- A battery holder is lowered by hand between two servos in a small robot, often without a clear view. Four of these guides lead it into its seat.
- Each also pins a stack of three 2.7 mm wooden layers together while the glue sets, and keeps them in line afterwards.
- Datum: the middle of a 7 × 2.7 mm slot through the stack, at its top face; x toward the body's side wall.
- The seated holder's side is at x −8 and the wall at x 6.5. The holder's bottom lies 2.7 mm below the datum face. The near servo's side is at x −6 and rises 19.2 mm above the datum face; the other side of the robot mirrors this.
- The holder weighs 105 g with its cells.
- The slot's long side runs along x, square to the holder's side.
- Dry indoor use. 2,000 a year.

A profile with a slope on one edge and a tab below does both jobs, and it can be cut flat. It is laser-cut from 2.7 mm MDF, which fits the slot's width.

The working edge stands 0.3 mm from the seated holder. It is upright for the first 2 mm and then leans back by 3 mm up to the top at 9 mm. The slope reaches 3.3 mm out from the seated holder's side, but the servos stand only 2 mm from it and are taller than the guides. A holder held straight can therefore come down between them up to 2 mm off, and is then pushed into place by its own weight and the hand. Further off, it lands on a servo and must first be shifted by hand.

The tab is 6.9 mm wide and 8.1 mm long, three sheets, so it ends flush under the stack. Its lower corners are chamfered by 0.5 mm to find the slots when the layers are threaded on. The body is 13.2 mm wide and overlaps the slot on both sides, so its shoulders rest on the top layer and set the height.

The part in FreeCAD (millimetres):

```python
"""Holder guide. Its slope leads the battery holder into its seat, and its tab pins both layers of servo mount to the floor.

Drawn flat: x is the brief's, y is the height above the stack's top face, and the slot's middle lies at z = T / 2
"""

import FreeCAD as App
import Part
from FreeCAD import Vector

T = 2.7  # thin MDF, a stock size in Korea; set to each batch of sheet, as the laser's kerf is
GLUE_PLAY = 0.1  # comes off the width of each finger
RUN_PLAY = 0.3  # between pieces that move past each other
HIP_X = 23.5
KEY_W = 7
KEY_LEAD = 0.5
GUIDE_H, GUIDE_LAND, GUIDE_FLARE, GUIDE_SHOULDER = 9, 2, 3, 2
HOLDER_W = 31
HOLDER_SIDE = HOLDER_W / 2 - HIP_X  # from the slot's middle, which is HIP_X from the middle of the robot
HOLDER_SEAT = HOLDER_SIDE + RUN_PLAY

outside, key = KEY_W / 2 + GUIDE_SHOULDER, 3 * T
key_side = (KEY_W - GLUE_PLAY) / 2

points = [
    (HOLDER_SEAT, 0),
    (-key_side, 0),
    (-key_side, -key + KEY_LEAD),
    (-key_side + KEY_LEAD, -key),
    (key_side - KEY_LEAD, -key),
    (key_side, -key + KEY_LEAD),
    (key_side, 0),
    (outside, 0),
    (outside, GUIDE_H),
    (HOLDER_SEAT + GUIDE_FLARE, GUIDE_H),
    (HOLDER_SEAT, GUIDE_LAND),
]
outline = Part.makePolygon([Vector(x, y, 0) for x, y in points + points[:1]])
guide = Part.Face(outline).extrude(Vector(0, 0, T))

result = guide
Part.show(result)
```
